- Holds a pool cleaner's track still while its input shaft turns back through lost motion.
- It grips a fixed acetal drum of 25 mm diameter. Space along the drum: 9.1 mm.
- Two parts act on it, both turning about the drum's axis. The driven gear's dog, 12° wide, from radius 14.8 mm outward, must lock it in either direction. The shaft's finger, 34° wide, radius 14.8 to 19 mm, must release it in either direction.
- Both turn inside a cup of 19.5 mm radius.
- Holding torque: 0.74 N m. Drag while released: under 0.1 N m.
- The finger must travel at least 240° between releasing one way and the other.
- Chlorinated water; wet friction about 0.12, not yet measured.
- Yearly need: 50,000.

Locking hard both ways with almost no drag calls for a wrap spring with two tangs. It is coiled from 1.4 mm stainless spring wire, whose life in chlorinated water is to be tested.

On the drum the coil has four turns plus 50° between the tangs, less their bends: 25.6 rad of wrap. Wound 0.6 mm smaller than the drum, it drags with about 0.06 N m. At a friction of 0.12 that grows to 0.06 x e^(0.12 x 25.6) = 1.3 N m. The margin matters, because below a friction of about 0.10 it would no longer hold 0.74 N m. The grip stresses the wire by about 190,000 x 1.4 x 0.6/26.4² = 230 MPa.

The dog sits in the 50° between the tangs and pulls the coil tight. The finger, outside them, travels 360 − 50 − 34 = 276°, less the wire's width.

On the drum the tangs reach 18.8 mm radius, 0.7 mm inside the cup, and leave the coil in 2.8 mm bends. At a pitch of 1.75 mm there, the coil is 8.6 mm long.

The model shows the spring as wound, 24.4 mm inside. Made to the drum's own 25 mm it would not grip. The 1,470° that its coil covers on the drum are 1,470 x 13.2/12.9 = 1,504° as wound, so its tangs stand four turns and 84° apart. On the drum the 84° close to the 50° that the dog needs.

The model, in CadQuery:

```python
"""Brake spring."""

from math import asin, cos, degrees, radians, sin, tan
import cadquery as cq

BRAKE_D = 25
SPRING_WIRE = 1.4
SPRING_TURNS = 4
SPRING_PITCH = 1.75
SPRING_GRIP = 0.6  # wound so much smaller than its drum
TANG_SPREAD, TANG_BEND_R, TANG_TIP_R = 50, 2.8, 18.8
COIL_R = (BRAKE_D + SPRING_WIRE) / 2  # on the drum, as are the pitch and the tangs' spread and reach
WOUND_R = COIL_R - SPRING_GRIP / 2
TANG_LEAD = degrees(asin(TANG_BEND_R / (COIL_R + TANG_BEND_R)))
COIL_ANGLE = 360 * SPRING_TURNS + TANG_SPREAD - 2 * TANG_LEAD


def slope(angle):
    return tan(radians(angle))


def tang_points(foot, onward):
    """The knee and the tip of the tang that leaves the coil at foot."""
    outward = cq.Vector(foot.x, foot.y, 0).normalized()
    along = outward * cos(radians(TANG_LEAD)) + onward * sin(radians(TANG_LEAD))
    return [foot + along * r - outward * COIL_R for r in (TANG_BEND_R / slope(TANG_LEAD), TANG_TIP_R)]


def spring_path():
    """The middle of the brake spring's wire, about Z: a tang, the coil, a tang."""
    pitch = SPRING_PITCH * WOUND_R / COIL_R  # the same length of wire as on the drum, in more turns
    quarters = 4 * SPRING_TURNS
    rise = SPRING_PITCH * COIL_ANGLE / 360 / quarters
    quarter = cq.Wire.makeHelix(pitch, rise, WOUND_R).Edges()[0]
    coil = [
        quarter.moved(cq.Location((0, 0, k * rise), (0, 0, 1), k * 360 * rise / pitch))
        for k in range(quarters)
    ]

    first, last = coil[0].positionAt(0), coil[-1].positionAt(1)
    onward = coil[-1].tangentAt(1)
    knee_1, tip_1 = tang_points(first, coil[0].tangentAt(0) * -1)
    knee_2, tip_2 = tang_points(last, onward)
    return cq.Wire.assembleEdges(
        [
            cq.Edge.makeLine(tip_1, knee_1),
            cq.Edge.makeTangentArc(knee_1, knee_1 - tip_1, first),
            *coil,
            cq.Edge.makeTangentArc(last, onward, knee_2),
            cq.Edge.makeLine(knee_2, tip_2),
        ]
    )


def make_brake_spring():
    """Wrap spring, drawn as wound and not as it sits stretched over the fixed drum: the gear's dog between its tangs pulls it tight either way, the shaft's finger outside them opens it."""
    path = spring_path()
    return (
        cq.Workplane(cq.Plane(origin=path.positionAt(0), normal=path.tangentAt(0)))
        .circle(SPRING_WIRE / 2)
        .sweep(cq.Workplane(obj=path), transition="transformed")
    )


result = make_brake_spring()
```
